- The rear axle of a 620 kg mobile robot rocks ±2° about this pin.
- Measure along the pin from the front face of the forward support plate.
- Fixed supports: plates at 0 to 12 and 119 to 131, each with a Ø20.3 hole.
- Rocking lugs: bronze bushes, bore Ø20, in lugs at 15.5 to 35.5 and 95.5 to 115.5.
- The rear wheels push up with 3.04 kN in total, at 146.
- A 4 mm keeper plate with a 14.4 mm slot lies on the rear support's outer face and must hold the pin endways.
- The battery's case is at −3. The pin goes in and out from the rear.
- Dusty floor, slow movement. One per robot, 100 a year.

The wheels push behind both lugs, so the rear lug carries more than the whole axle load: 3.04 × 120.5 / 80 = 4.58 kN. The front lug pulls the other way with 1.54 kN. The rear support then takes 3.58 kN, 19.5 mm from the lug's centre, and bends the pin with 70 N·m. At Ø19.94 that is 90 MPa, comfortable for plain C45.

The pin is turned to one diameter, 0.06 mm under the bushes' bore. It is 142 mm long and ends 1 mm inside the front face, clear of the battery. Both ends have 1 mm chamfers to find the four holes.

The keeper sits in a groove 4.6 mm wide and 3 mm deep, which leaves 0.3 mm of play on each side of the plate. The groove starts 0.3 mm inside the rear support's outer face, beyond the highly bent length, so its Ø13.94 neck does not weaken the axle.

CAD program (FreeCAD, mm):

```python
"""Rocker pin, along z from its front end, which lies 1 mm behind the forward support's front face.

REAR_WALL_X (the rear support) and PIN_X are places along the robot, where that face is at 104.
"""

import FreeCAD as App
import Part
from FreeCAD import Vector

REAR_WALL_X = (223, 235)
PIN_D = 20
PIN_X = (105, 247)
KEEPER_T = 4
KEEPER_PLAY = 0.3


def around(centre, size):
    return (centre - size / 2, centre + size / 2)


r, length, groove = PIN_D / 2 - 0.03, PIN_X[1] - PIN_X[0], around(REAR_WALL_X[1] + KEEPER_T / 2 - PIN_X[0], KEEPER_T + 2 * KEEPER_PLAY)

pin = Part.makeCylinder(r, length)
pin = pin.makeChamfer(1, [e for e in pin.Edges if isinstance(e.Curve, Part.Circle)])

width = groove[1] - groove[0]
base = Vector(0, 0, groove[0])
ring = Part.makeCylinder(r + 1, width, base).cut(Part.makeCylinder(r - 3, width, base))

result = pin.cut(ring)
Part.show(result)
```
